- Needed: something to keep fixed cables away from a running lift chain inside a hollow mast, 200 a year.
- Datum: x forward from the axis of the lift chain's wheels, y to the left from the mast's middle, heights from the floor.
- The mast's front wall has its inner face at x 92; the side walls' inner faces are at y ±62.
- On the right wall's inner face are the tiller's backing plate, 10 mm thick, from z 808 to 878, and three cable holders that stand out 12 mm, at z 687, 796 and 940.
- The chain's front edge runs at x 37, y ±9.
- Cables enter through the front wall at y ±32, z 275, and run up both front corners: three on the right (6, 4 and 4 mm), two of 4 mm on the left. They leave sideways at several heights up to z 1,845.
- M5 screws come through the front wall at y 0, z 270, 682, 1,302 and 1,825. Nobody can reach behind to hold a nut.
- It goes in from the top. The only loads are the cables' weight and vibration.

One bent strip can make both cable ways. A web 22 mm wide lies on the mast's front wall. From it two slanted walls run back to x 64, and flanges spread to y ±46. Behind each flange is a channel about 27 mm deep, and the 16 mm left beside the mast's wall lets a cable out at almost any height. On the right only 6 mm is left at the backing plate and 4 mm at the cable holders, so the 6 mm cable has to leave above or below them.

The flanges stay 26 mm clear of the chain. The piece is 1,605 mm long, from z 240 to 1,845, so it covers the entry holes and the whole run.

Loads are slight, so 1.5 mm DC01 is enough, and the four bends make it stiff along its length. It is laser-cut and bent on a brake, the outer bends first. Four clinch nuts are pressed into the web, so the screws go in from the front with nothing to hold behind. Powder coating protects it.

The model, in build123d:

```python
"""Mast cover. Two cable ways inside the mast's front. Its lower end, 240 above the floor, is z = 0."""

from build123d import *

UP = (0, 0, 1)
FRONT = (1, 0, 0)
CLINCH_HOLE = {5: 6.4}
MAST_FRONT = 95
MAST_T = 3
COVER_SCREWS = [270, 682, 1302, 1825]
COVER_T, COVER_X, COVER_HALF, COVER_WEB, COVER_MOUTH, COVER_SPAN = 1.5, 64, 46, 11, 21, (240, 1845)


def at(point, way=UP, across=None):
    """The place at point whose z axis looks along way, and its x axis along across."""
    return Location(Plane(origin=point, x_dir=across, z_dir=way))


def holes(d, depth, points, way=UP, sink=0):
    """Holes that go in at points on a face that looks along way, countersunk to the diameter sink."""
    with Locations(*[at(p, way) for p in points]):
        Cylinder(d / 2, depth, align=(Align.CENTER, Align.CENTER, Align.MAX), mode=Mode.SUBTRACT)
        if sink:
            Cone(0, sink / 2, sink / 2, align=(Align.CENTER, Align.CENTER, Align.MAX), mode=Mode.SUBTRACT)


def strip(points, t, r, plane=Plane.XY):
    """Section of a sheet t thick, bent with inner radius r, whose middle runs through points."""
    line = [Vector(*p) for p in points]
    ways = [(b - a).normalized() for a, b in zip(line, line[1:])]
    normals = [Vector(-w.Y, w.X) for w in ways]
    mitres = [normals[0], *((a + b) / (1 + a.dot(b)) for a, b in zip(normals, normals[1:])), normals[-1]]
    left, right = ([p + m * s * t / 2 for p, m in zip(line, mitres)] for s in (1, -1))
    with BuildSketch() as section:
        Polygon(*right, *left[::-1], align=None)
        for k in range(1, len(line) - 1):
            inner, outer = (left[k], right[k]) if ways[k - 1].cross(ways[k]).Z > 0 else (right[k], left[k])
            fillet(section.vertices().sort_by_distance(inner)[0], r)
            fillet(section.vertices().sort_by_distance(outer)[0], r + t)
    return plane * section.sketch


back = MAST_FRONT - MAST_T - COVER_T / 2
with BuildPart() as cover:
    extrude(strip([(COVER_X, -COVER_HALF), (COVER_X, -COVER_MOUTH), (back, -COVER_WEB), (back, COVER_WEB), (COVER_X, COVER_MOUTH), (COVER_X, COVER_HALF)], COVER_T, COVER_T), amount=COVER_SPAN[1] - COVER_SPAN[0], dir=UP)
    holes(CLINCH_HOLE[5], COVER_T, [(MAST_FRONT - MAST_T, 0, z - COVER_SPAN[0]) for z in COVER_SCREWS], FRONT)

result = cover.part
```
